Hoses run through a robot's forearm in a drawn aluminium tube, 60.3 mm outside and 57.15 mm inside, whose rear end has to turn in a plastic bush and a rubber lip seal, though its surface is neither round nor hard enough for either. Counted forward from the seal's rear face, the seal, 60 x 70 x 7, takes the first 7 mm, the bush, 60.4 mm in bore, the next 8.5 mm, and the tube begins at 21.5 mm. The joint turns 200° each way at up to 420°/s, a hose bundle of 50 mm must pass, and 3,000 a year are wanted.

A steel sleeve on the tube's end supplies the running surface that the tube lacks. It is turned from C45 tube, ground where bush and seal run, and blackened.

The land is 60 mm across and 23 mm long, so it reaches 3.5 mm behind the seal and 4 mm past the bush. At 420°/s its surface moves at only 0.22 m/s. The bore there is 57 mm, nearly flush with the tube's 57.15, so hoses meet no real edge; the wall is 1.5 mm.

The other end is a socket of 60.6 mm, 23 mm deep. It leaves 0.14 mm all round for adhesive, and the step at its bottom stops the tube. The outside grows to 63 mm over the socket, 2 mm before the bore does, which ties the two thin walls together.

CAD program (CadQuery, mm):

```python
"""Rear ferrule. z points forward along the tube; z = 0 is the ferrule's rear end, 3.5 mm behind the seal's rear face."""

import cadquery as cq

LEAD_IN = 0.5
FERRULE_D, FERRULE_BORE, FERRULE_STOP = 60, 57, 25  # a turned ferrule, glued on each end of the drawn tube, makes its fits and seal lands
FRONT_D, FRONT_BORE, LENGTH = 63, 60.6, 48

# the line (r, z) of the turned outside and bore, with a lead-in on each free edge
outside = [
    (FERRULE_D / 2 - LEAD_IN, 0),
    (FERRULE_D / 2, LEAD_IN),
    (FERRULE_D / 2, FERRULE_STOP - 2),
    (FRONT_D / 2 - LEAD_IN, FERRULE_STOP - 2),
    (FRONT_D / 2, FERRULE_STOP - 2 + LEAD_IN),
    (FRONT_D / 2, LENGTH - LEAD_IN),
    (FRONT_D / 2 - LEAD_IN, LENGTH),
]
inside = [
    (FERRULE_BORE / 2 + LEAD_IN, 0),
    (FERRULE_BORE / 2, LEAD_IN),
    (FERRULE_BORE / 2, FERRULE_STOP - LEAD_IN),
    (FERRULE_BORE / 2 + LEAD_IN, FERRULE_STOP),
    (FRONT_BORE / 2, FERRULE_STOP),
    (FRONT_BORE / 2, LENGTH - LEAD_IN),
    (FRONT_BORE / 2 + LEAD_IN, LENGTH),
]

result = (
    cq.Workplane("XZ")
    .polyline(outside + inside[::-1])
    .close()
    .revolve(360, (0, 0, 0), (0, 1, 0))
)
```
